Hollow shaft that turns a lidar head endlessly at 30 rpm on a drone's mapping unit. Positions in mm along the axis from the housing's face, outward positive.

- Bearings 20 x 32 x 7: from 2 to 9, and from -27 to -20. The inner rings are 23.8 outside.
- Direct-drive motor rotor: a ring of 23.54 bore, from -15 to -5, bonded on from the rear.
- Encoder ring of 20.04 bore, from -34.5 to -31.5.
- Lip seal for a 20 shaft, from 10 to 14.
- The head's arm has a 20.04 bore, from 15 to 22.5, and two M3 screws at 18.5, from opposite sides.
- A slip ring capsule, 12.5 across, lies inside from the rear; its leads go out through the front.
- Head: 0.71 kg, centred at 77. Allow for 10 g at a hard landing.
- Grit at the seal. 150 a year.

Almost every neighbour is a ring, so this is a turned part. I take aluminium 7075-T6 for its low mass and hard anodise it, because a seal lip with grit would soon groove bare aluminium.

A 14 mm bore clears the slip ring by 0.75 mm all round. The wall at the arm is 3 mm, enough to tap M3. At the front bearing, 10 g gives 70 N x 72 mm = 5 N·m; on 597 mm³ that is 8.4 MPa.

Between the bearings the shaft grows to 23.5 mm. The steps at 2 and -20 mm locate both inner rings, and the same diameter seats the motor's rotor. A collar, 26.5 mm across and 2 mm wide, stops the rotor at -5 mm.

The bearing seats are 20.01 mm for a light press fit. The shaft runs from -35 to 22.5 mm, so encoder ring and arm are carried over their full width.

The part in CadQuery (millimetres):

```python
"""Scan shaft."""

import cadquery as cq

SCAN_BEARING, SCAN_BEARING_Z = (20, 32, 7, 23.8), (2, -27)  # 6804
SCAN_MOTOR_Z = (-15, -5)
SCAN_SHAFT_ENDS, SCAN_BORE, ROTOR_SEAT_D, CROSS_SCREW_Z = (-35, 22.5), 14, 23.5, 18.5

(back, front), r, seat, bore = SCAN_SHAFT_ENDS, SCAN_BEARING[0] / 2 + 0.005, ROTOR_SEAT_D / 2, SCAN_BORE / 2
rear, fore, stop = SCAN_BEARING_Z[1] + SCAN_BEARING[2], SCAN_BEARING_Z[0], SCAN_MOTOR_Z[1]

shaft = (
    cq.Workplane("XZ")
    .polyline([
        (bore, back), (r - 0.5, back), (r, back + 0.5), (r, rear), (seat, rear), (seat, stop),
        (seat + 1.5, stop), (seat + 1.5, stop + 2), (seat, stop + 2), (seat, fore), (r, fore),
        (r, front - 0.5), (r - 0.5, front), (bore, front),
    ])
    .close()
    .revolve(360, (0, 0), (0, 1))
)
cross_screw = cq.Workplane("YZ").center(0, CROSS_SCREW_Z).circle(3 / 2).extrude(seat, both=True)

result = shaft.cut(cross_screw)
```
